A panning sensor head sits on a plate, and four of these parts hold that plate on a robot car's circuit board. Pupils fit them by thumb.

Take the board's top as z = 0. The board is 1.6 thick with a 4.8 mm hole. The plate is 3 thick with a 5.0 mm hole, and its underside must sit at z = 0.8. A bush, 4 mm high, goes on top of the plate; it fits a toy-brick cross axle, 4.75 across with 1.8 arms.

The part must stay in the board by itself before the plate goes on. When a pupil lifts the car by its head, one part may see a 9.5 N pull; a stalled head adds about 3 N sideways. Below the board there is room to z = -10, above it to z = 10. Yearly need: 20,000, for indoor use.

Two jobs meet at one collar: a spring fit below, a toy-brick axle above. Nylon suits the spring legs, and moulding makes the whole shape, with two jaws for the shank.

The collar, 6.2 across and 0.8 thick, sets the plate's height. Below it the shank is bored 3.4 and slit right up to the collar, so two legs about 0.65 thick can close. A 4.82 land presses lightly in the 4.8 hole. Just under the board a 4.9 ring stands 0.05 over the hole's edge on each leg and keeps the pin in. Land and ring fade out toward the slit, where the legs cannot give. The legs' size is held within 0.04, so that the ring stands over a hole of true 4.8 size.

Above the collar the cross axle is 7.8 long. It passes the 3 mm plate and the 4 mm bush with 0.8 to spare, and its tip has a 0.3 lead-in. The holding force is to be tested.

The part in CadQuery (millimetres):

```python
"""Brick pin. A friction pin below the collar, slit right up to it; a cross axle above. Land and ring fade out toward the slit, where the legs can't give."""

import math
import cadquery as cq

BOARD_T = 1.6
DRAFT = 0.6
LEAD_IN = 0.3  # length of the lead-in at each end of the pin
BRICK_D = 4.8
COLLAR_D = 6.2
COLLAR_T = 0.8
BRICK_PIN_L = 7.8
BRICK_ARM = 1.8
BRICK_GRIP = 0.02
BRICK_RING_D, BRICK_SHANK_D, BRICK_BORE = 4.9, 4.74, 3.4  # the ring retains the pin, right under the board


def turned(points):
    """A profile of (radius, z), revolved about z."""
    return cq.Workplane("XZ").polyline(points).close().revolve(360, (0, 0), (0, 1))


def brick_cross(z, grow=0.0):
    """The toy-brick axle's section."""
    a = (BRICK_ARM + grow) / 2
    r = (BRICK_D - 0.05 + grow) / 2
    e = math.sqrt(r**2 - a**2)
    return (
        cq.Workplane("XY", origin=(0, 0, z))
        .moveTo(e, -a)
        .threePointArc((r, 0), (e, a))
        .lineTo(a, a)
        .lineTo(a, e)
        .threePointArc((0, r), (-a, e))
        .lineTo(-a, a)
        .lineTo(-e, a)
        .threePointArc((-r, 0), (-e, -a))
        .lineTo(-a, -a)
        .lineTo(-a, -e)
        .threePointArc((0, -r), (a, -e))
        .lineTo(a, -a)
        .close()
    )


def cross_lead_in(z, inward, grow, flare):
    """A short length of the cross that is wider (flare 1) or narrower (-1) at z."""
    sections = [brick_cross(z, grow + flare * 2 * LEAD_IN), brick_cross(z + inward * LEAD_IN, grow)]
    return cq.Workplane(obj=cq.Solid.makeLoft([s.val() for s in sections], True))


shank, land, ring, under, top = BRICK_SHANK_D / 2, (BRICK_D + BRICK_GRIP) / 2, BRICK_RING_D / 2, -BOARD_T, COLLAR_T + BRICK_PIN_L

pin = turned([
    (0, 0), (shank - 0.02, 0), (shank - 0.02, under / 2 + 0.2), (land, under / 2), (land, under - 0.05),
    (ring + 0.02, under - 0.25), (ring + 0.02, under - 0.5), (shank - 0.04, under - 2),
    (shank - 0.1, LEAD_IN - BRICK_PIN_L), (shank - 0.25, -BRICK_PIN_L), (0, -BRICK_PIN_L),
])
pin = pin.intersect(cq.Workplane("XY").ellipse(ring, shank).extrude(-BRICK_PIN_L))
pin = pin.union(cq.Workplane("XY").circle(COLLAR_D / 2).extrude(COLLAR_T))
pin = pin.union(brick_cross(COLLAR_T).extrude(BRICK_PIN_L - LEAD_IN))
pin = pin.union(cross_lead_in(top, -1, 0, -1))

far = BRICK_BORE / 2 - BRICK_PIN_L * math.tan(math.radians(DRAFT))
pin = pin.cut(turned([(0, -BRICK_PIN_L), (BRICK_BORE / 2, -BRICK_PIN_L), (far, 0), (0, 0)]))

slit = (
    cq.Workplane("XZ")
    .polyline([(-0.7, -BRICK_PIN_L), (0.7, -BRICK_PIN_L), (0.6, 0), (-0.6, 0)])
    .close()
    .extrude(BRICK_D, both=True)
)
result = pin.cut(slit)
```
